- Shows the state of a robot vacuum's station as a thin upright line of light on the tower's front.
- Datum: the centre of the slot on the wall's outer face; y inward.
- Wall: 2.6 thick, leaning back by 0.5 degrees.
- Slot: 3.6 wide and 27 high, corners 1.7.
- An LED strip, 8.6 x 32, faces the slot from y 11.
- It is fitted from inside, and must not fall out of the front. Outside it should end flush, with no step that catches a cloth.
- With the lamp off, the line should look dark.
- One a station, 100,000 a year.

Acrylic passes light well and keeps a glossy face. I take it in a dark tint, so the LEDs shine through but the slot looks black when they are off.

The front is a bar of 3.4 x 26.8, which leaves 0.1 all round in the slot. Its face leans with the wall, so it ends flush over its full height. Behind the wall a flange stands out 3 mm beyond the slot on every side. It stops the guide from coming out forward and gives the adhesive a face out of sight.

The back is a flat, upright plane, while the wall leans, so the flange is about 1.8 thick at the bottom and 1.5 at the top. The whole piece is only some 4.3 deep. That keeps it about 7 clear of the lamp, so the light of the single LEDs overlaps on its back. With a clear tint and polished faces, though, each LED would still show through as a dot. The back must therefore be moulded matt, to scatter the light into an even line; only the front stays glossy. It is moulded with the parting at the back, and needs no slides.

CAD program (CadQuery, mm):

```python
"""Light guide, drawn where it sits in the station: z is up from the floor, and the brief's datum lies at x 0, y 114.7, z 494.5."""

import math
import cadquery as cq

RIB_DRAFT = 0.5
TOWER = (-77.5, 77.5, 112, 298)
TOWER_TOP_Z = 544
TOWER_WALL = 2.6
SHELL_Z = 184
LIGHT = (-1.8, 1.8, 481, 508)


def light_prism(radius, grow):
    """The light's window, grown all round, from the tower's front 7 mm inward."""
    x0, x1, z0, z1 = LIGHT
    return (
        cq.Workplane("XZ", origin=((x0 + x1) / 2, TOWER[2], (z0 + z1) / 2))
        .rect(x1 - x0 + 2 * grow, z1 - z0 + 2 * grow)
        .extrude(-7)
        .edges("|Y")
        .fillet(radius + grow)
    )


def tower_skin(inset=0.0):
    # the walls lean in by half a degree
    lean = (TOWER_TOP_Z - SHELL_Z) * math.tan(math.radians(RIB_DRAFT))
    front, back = TOWER[2] + inset, TOWER[3] - inset
    return (
        cq.Workplane("YZ")
        .polyline([
            (front, SHELL_Z),
            (back, SHELL_Z),
            (back - lean, TOWER_TOP_Z),
            (front + lean, TOWER_TOP_Z),
        ])
        .close()
        .extrude(TOWER[1] - inset, both=True)
    )


guide = light_prism(1.7, -0.1).intersect(tower_skin())
guide = guide.union(light_prism(1.7, 3).intersect(tower_skin(TOWER_WALL)))

result = guide
```
